The motor room of a wall-mounted grease pump, with mains parts inside, is open at the bottom and needs closing against hot high-pressure jets (IP69K) at −20 to +60 °C. Seen in plan from the shaft axis, with the front at negative y, its 3 mm wall ends flat on an outline symmetrical about x = 0: (0, −89), (39.5, −89), (42.6, −84), (43.5, −84), radius 38 to (81.5, −46), (88.5, −42), (88.5, 15.8), (101, 21), (101, 120), (0, 120) mm. A rubber ring 1.5 wide and 3.2 high runs centred 2.2 inside that outline; ten 5 mm columns with 2.2 mm pilot holes end level with the wall at (±49, −73), (±74, 0), (±89, 27), (±91, 110) and (±30, 110), the timer board hangs 9 above it, and 4,000 a year must come from one single-cavity tool.

Mains parts above it call for a flame-retardant plastic, so the cover is moulded in PA6-GF30 V0. It is a shallow tray with a 3 mm floor. Ribs 2 mm thick and 6 mm high, three each way, stiffen the floor.

The groove is 2.4 mm deep, so the 3.2 mm rubber is squeezed by 25% when the flange meets the wall. It is also 2.4 mm wide, because the squeezed rubber spreads to 1.5 × 3.2 / 2.4 = 2.0 mm. The groove's inner side rises as a 3 mm lip, which centres the cover in the housing with 0.4 mm of play at its foot.

Ten bosses, 12 mm across, rise to the columns, so tightening a screw does not bend the floor. The screw holes lie inside the rubber ring and could leak. Each therefore has a sunk flat seat, 7.2 mm wide, for a sealing washer. All of it frees from an open-and-shut tool.

CAD program (CadQuery, mm):

```python
"""Cover."""

import cadquery as cq

WALL, DRAFT = 3, 1
SEAM_Z = 10
PANEL_X, NOSE_X, FLANK_X, SIDE_X = 38.5, 81.5, 88.5, 101
PANEL_Y, NOSE_Y, BACK_Y, NOSE_R = -89, -84, 120, 38
COVER_SCREWS = [(49, -73), (74, 0), (89, 27), (91, 110), (30, 110)]  # x, y
COVER_FLANGE, COVER_STEP, COVER_SEAT = 4, 3.5, 6
GROOVE_FROM = 1
GROOVE_TO = 3.4
GROOVE_DEPTH = 2.4
LIP_H = 3
COLUMNS = [(s * x, y) for x, y in COVER_SCREWS for s in (-1, 1)]


def both_sides(*half):
    return [*half, *[(-x, y) for x, y in reversed(half) if x]]


def plans(inset, z):
    """Nose, panel, flanks and rear box of the base in plan, at height z."""
    nose = (
        cq.Workplane("XY", origin=(0, 0, z))
        .moveTo(NOSE_X, 0)
        .lineTo(-NOSE_X, 0)
        .lineTo(-NOSE_X, NOSE_Y + NOSE_R)
        .tangentArcPoint((NOSE_R, -NOSE_R))
        .lineTo(NOSE_X - NOSE_R, NOSE_Y)
        .tangentArcPoint((NOSE_R, NOSE_R))
        .close()
    )
    outlines = [nose]
    for half in ([(PANEL_X + 1, PANEL_Y), (PANEL_X + 19, -60)],
                 [(60, -58), (FLANK_X, -42), (FLANK_X, 34)],
                 [(70, 8), (SIDE_X, 21), (SIDE_X, BACK_Y)]):
        outlines.append(
            cq.Workplane("XY", origin=(0, 0, z)).polyline(both_sides(*half)).close()
        )
    if inset:
        outlines = [outline.offset2D(-inset) for outline in outlines]
    return outlines


def layer(inset, z, height, taper=0):
    """The whole footprint, extruded from height z."""
    body = cq.Workplane("XY")
    for plan in plans(inset, z):
        body = body.union(plan.extrude(height, taper=taper))
    return body


def at_columns(solid):
    return cq.Workplane("XY").pushPoints(COLUMNS).eachpoint(lambda loc: solid.moved(loc))


cover = layer(0, SEAM_Z - COVER_FLANGE, COVER_FLANGE, DRAFT)
cover = cover.union(layer(COVER_STEP, SEAM_Z, -SEAM_Z, DRAFT))

# A lip inside the base's wall, and a groove for the gasket under it
cover = cover.union(layer(GROOVE_TO, SEAM_Z, LIP_H, 10))
cover = cover.cut(layer(COVER_STEP + 2.2, SEAM_Z + LIP_H, WALL - SEAM_Z - LIP_H, DRAFT))
groove = layer(GROOVE_FROM, SEAM_Z, -GROOVE_DEPTH).cut(layer(GROOVE_TO, SEAM_Z, -GROOVE_DEPTH))
cover = cover.cut(groove)

# Ribs, and sunk screw seats that meet the columns
for size, points in (((2, 196), [(-30, 0), (0, 0), (30, 0)]),
                     ((166, 2), [(0, -45), (0, 0), (0, 45)])):
    ribs = (
        cq.Workplane("XY", origin=(0, 18, WALL))
        .pushPoints(points)
        .rect(*size)
        .extrude(6, taper=DRAFT)
    )
    cover = cover.union(ribs)

cover = (
    cover.union(at_columns(cq.Solid.makeCone(6, 5.8, SEAM_Z)))
    .cut(at_columns(cq.Solid.makeCone(3.8, 3.6, COVER_SEAT)))
    .cut(at_columns(cq.Solid.makeCylinder(1.55, SEAM_Z)))
)

result = cover
```
